A fibre tester's tail is a flat case, split lengthwise on its middle plane; design one half, 100,000 a year. Distances run forward from the case's rear end, in mm.

Inside lie six fibre loops, stacked 1.8 high, which must not bend tighter than 7.5 radius. At the front the case closes round a plug's collar, 7.8 wide, 5.2 high, from 31.5 to 33.3, on a 5.6 x 3.4 stem. The plug's flange, 11.2 x 7.6, starts at 34.6. Nothing may rattle, and a 50 N tug must hold.

The opposite half has your outline. Its flat walls are 5.6 apart inside, with recesses centred at 8.4 and 23, 3 wide, 5.1 to 6.5 past the seam, reaching at least 3.16 from the axis. A pair of guide ribs at each recess leaves 3.2 between them.

The whole case may be 22 wide and 10 high. No screws; it sees -40 to 85 °C.

Tough PC-ABS suits a case that snaps shut and must hold at -40 °C. It is injection moulded with an even 1.2 mm wall and 0.5° of draft.

The half is 10 mm wide, so the closed case gives the loops 8.8 mm from axis to wall. Two fins in the rear corner touch that same 8.8 mm circle and keep the loops round where the corner would let them stray.

Four tabs, 3 mm wide and 1.1 mm thick, reach 6.4 mm past the seam, two on each flat wall. Their teeth bend them about 0.40 mm: 1.5 x 1.1 x 0.40 / 5.2² = 2.4%, which is acceptable for a joint closed once. Each tab runs on as a rib in its own half, which anchors it.

The front narrows to the flange's width, and its end wall is notched for the stem. Four short crush ribs, 0.1 mm tight, grip the collar's corners. They stay away from the seam, where they would wedge the neck open.

The model, in FreeCAD:

```python
"""Hooked case half."""

from math import radians, sqrt, tan
import FreeCAD as App
import Part
from FreeCAD import Vector

WIDTH = 20
DRAFT = 0.5
PLAY = 0.1  # a side, between mouldings
FLANGE_W = 11.2
STEM_W = 5.6
STEM_H = 3.4
COLLAR_L = 1.8
COLLAR_H = 5.2
CASE_L, CASE_STRAIGHT, CASE_NECK_X, CASE_R, CASE_EDGE_R, NECK_CHAMFER = 34.6, 16.3, 32.7, 3.5, 0.4, 1.4
CASE_H, WALL, NOTCH_DRAFT = 8, 1.2, 3
LABEL_X, LABEL_L, LABEL_W, LABEL_DEPTH = 5, 6.8, 10.4, 0.15
TAB_XS, TAB_W, TAB_T, TAB_L, TAB_GAP = (8.4, 23), 3, 1.1, 6.4, 0.04  # snap tabs on both walls
TOOTH_L, TOOTH_W, TOOTH_H, TOOTH_LAND = 1.2, 2.6, 0.4, 0.3
CRUSH_R, CRUSH, CRUSH_Y, CRUSH_Z, CRUSH_LEAD = 0.3, 0.1, 3.5, 2.25, 1  # short crush ribs, which grip the collar's corners
FIN_XS, FIN_T = (2.9, 5.2), 1.1  # fins in the rear corners keep the loop round
STEM_L = WALL + PLAY
TAB_Z = CASE_H / 2 - WALL - TAB_GAP


def drafted_block(x, z, length, height, start, end, draft):
    """A block centred on x and z, length by height at y = start, narrowing towards y = end."""
    shrink = abs(end - start) * tan(radians(draft))
    sections = [(start, length / 2, height / 2), (end, length / 2 - shrink, height / 2 - shrink)]
    (y1, a1, b1), (y2, a2, b2) = sorted(sections)
    return Part.makeWedge(x - a1, y1, z - b1, z - b2, x - a2, x + a1, y2, z + b1, z + b2, x + a2)


def case_form(inset):
    """The solid form of a case half, less inset all round, drafted away from the seam."""
    slope, side, neck = tan(radians(DRAFT)), WIDTH / 2 - inset, FLANGE_W / 2 - inset
    shift = inset * (WIDTH - FLANGE_W) / 4 / (CASE_NECK_X - CASE_STRAIGHT)
    plan = [(inset, 0), (CASE_L - inset, 0), (CASE_L - inset - neck * slope, neck), (CASE_NECK_X - shift, neck),
            (CASE_STRAIGHT - shift, side), (inset + side * slope, side)]
    walls = drafted_block(0, 0, 3 * CASE_L, CASE_H - 2 * inset, 0, WIDTH, DRAFT)
    outline = Part.makePolygon([Vector(x, y, -CASE_H / 2) for x, y in plan + plan[:1]])
    form = Part.Face(outline).extrude(Vector(0, 0, CASE_H))
    corners = [e for e in form.Edges if abs(e.CenterOfMass.z) < PLAY and e.CenterOfMass.y > side - PLAY]
    form = form.makeFillet(CASE_R - inset, corners).common(walls)
    rims = [e for e in form.Edges
            if abs(e.CenterOfMass.z) > PLAY and e.CenterOfMass.y > PLAY and e.CenterOfMass.x < CASE_NECK_X - WALL]
    return form.makeFillet(CASE_EDGE_R, rims)


def stem_notch():
    return drafted_block(CASE_L - WALL / 2, 0, 2 * WALL, STEM_H + 4 * PLAY, 0, STEM_W / 2 + PLAY, NOTCH_DRAFT)


def crush_ribs():
    """Two above and below the collar, and two before it, which draw the case against the flange."""
    front, sunk = CASE_L - STEM_L, CRUSH_R - CRUSH
    places = [(x, side * z) for x, z in ((front - COLLAR_L / 2, COLLAR_H / 2 + sunk), (front + sunk, CRUSH_Z)) for side in (-1, 1)]
    ribs = []
    for x, z in places:
        base = Vector(x, CRUSH_Y, z)
        ribs.append(Part.makeCylinder(CRUSH_R, FLANGE_W / 2 - WALL / 2 - CRUSH_Y, base, Vector(0, 1, 0)))
        ribs.append(Part.makeCone(CRUSH_R, CRUSH_R - CRUSH_LEAD * tan(radians(12)), CRUSH_LEAD, base, Vector(0, -1, 0)))
    return ribs


def case_shell(rib_xs, rib_w):
    """What both case halves share, on +y of the seam, with ribs inside both flat walls."""
    spread = WIDTH * tan(radians(DRAFT))
    ribs = [
        drafted_block(x, z, rib_w + spread, 2 * TAB_T + spread, WIDTH / 2, 0, DRAFT)
        for x in rib_xs for z in (-TAB_Z, TAB_Z)
    ]
    room = case_form(WALL).cut(ribs)
    for x in FIN_XS:  # fins, whose tips lie on the circle that touches the rear and side walls
        tip = sqrt((WIDTH / 2 - WALL + FIN_T / 2) ** 2 - (WIDTH / 2 - x) ** 2)
        left, right, bottom = x - FIN_T / 2, x + FIN_T / 2, -CASE_H / 2
        end = Part.Arc(Vector(left, tip, bottom), Vector(x, tip - FIN_T / 2, bottom), Vector(right, tip, bottom)).toShape()
        sides = Part.makePolygon([
            Vector(right, tip, bottom), Vector(right, WIDTH / 2, bottom),
            Vector(left, WIDTH / 2, bottom), Vector(left, tip, bottom),
        ])
        fin = Part.Face(Part.Wire([end] + sides.Edges)).extrude(Vector(0, 0, CASE_H))
        room = room.cut(fin)
    room = room.cut(crush_ribs())

    neck_corners = []
    for z in (-CASE_H / 2, CASE_H / 2):
        y = FLANGE_W / 2
        diamond = Part.makePolygon([
            Vector(CASE_NECK_X, y + NECK_CHAMFER, z), Vector(CASE_NECK_X, y, z + NECK_CHAMFER),
            Vector(CASE_NECK_X, y - NECK_CHAMFER, z), Vector(CASE_NECK_X, y, z - NECK_CHAMFER),
            Vector(CASE_NECK_X, y + NECK_CHAMFER, z),
        ])
        neck_corners.append(Part.Face(diamond).extrude(Vector(CASE_L - CASE_NECK_X, 0, 0)))
    labels = [  # label recesses
        Part.makeBox(LABEL_L, LABEL_W, 2 * LABEL_DEPTH, Vector(LABEL_X, -LABEL_W / 2, z - LABEL_DEPTH))
        for z in (-CASE_H / 2, CASE_H / 2)
    ]
    return case_form(0).cut(room).cut(stem_notch()).cut(neck_corners).cut(labels)


shell, catch, root, crest = case_shell(TAB_XS, TAB_W), TOOTH_L - TAB_L, TAB_Z - PLAY, TAB_Z + TOOTH_H
tabs = [
    drafted_block(x, side * (TAB_Z - TAB_T / 2), TAB_W, TAB_T, 0, -TAB_L, DRAFT)
    for x in TAB_XS for side in (-1, 1)
]
profile = [(-TAB_L, root), (catch, root), (catch, crest), (catch - TOOTH_LAND, crest), (-TAB_L, root)]
teeth = []
for x in TAB_XS:
    outline = Part.makePolygon([Vector(x - TOOTH_W / 2, y, z) for y, z in profile])
    tooth = Part.Face(outline).extrude(Vector(TOOTH_W, 0, 0))
    teeth += [tooth, tooth.mirror(Vector(0, 0, 0), Vector(0, 0, 1))]
half = shell.fuse(tabs).fuse(teeth)

result = half.removeSplitter()
Part.show(result)
```
